Sheet cases cover the drive chains of a travelling feed gantry. This part holds a case's mounting plate at a fixed distance from the welded frame.

- Frame face to the near face of the plate: 49 mm.
- The plate is 4 mm thick and is held by an M8x12 flange bolt, put in from the plate's side and undone for service.
- The frame end sits, in the narrowest place, on a 30 mm square steel tube whose flat face is 22 mm wide.
- Worst load: a person pushes the top of a case with 100 N, parallel to the spacer's axis and 221 mm from it, and one spacer may have to take it alone.
- Damp, dusty air with ammonia.
- 1,800 a year.

The job is a short post that can be welded at one end and takes a bolt at the other. Sawn round bar in S235 does that with one cut and one tapped hole, and it welds to the frame without trouble.

The length is the 49 mm gap. A diameter of 16 mm leaves 3 mm of the 22 mm flat on each side for the weld. The push gives 100 x 221 = 22 N m. At the threaded section, 16 mm outside and 8 mm inside, the modulus is 377 mm³, so the stress is 59 MPa, a quarter of yield.

The bolt reaches 12 - 4 = 8 mm into the bar. The thread is 14 mm deep in a 20 mm drilling, so the bolt never bottoms, and 29 mm of solid bar stays between the hole and the weld.

The model, in build123d:

```python
"""Guard spacer."""

from build123d import *

PITCH = {4: 0.7, 5: 0.8, 6: 1, 8: 1.25, 10: 1.5}
CHORD_TUBE = (40, 60, 2)
CHORD_W, CHORD_H = CHORD_TUBE[:2]
BACK_T = 4
GUARD_INBOARD = 128
GUARD_POST_L = 45
SPACER_D, SPACER_THREAD, SPACER_DRILL = 16, 14, 20
SPACER_L = GUARD_INBOARD - GUARD_POST_L - BACK_T - CHORD_H / 2
ON_FLOOR = (Align.CENTER, Align.CENTER, Align.MIN)

with BuildPart() as part:
    Cylinder(SPACER_D / 2, SPACER_L, align=ON_FLOOR)
    with Locations((0, 0, SPACER_L)):
        Hole(8 / 2, SPACER_THREAD)
        Hole((8 - PITCH[8]) / 2, SPACER_DRILL)

result = part.part
```
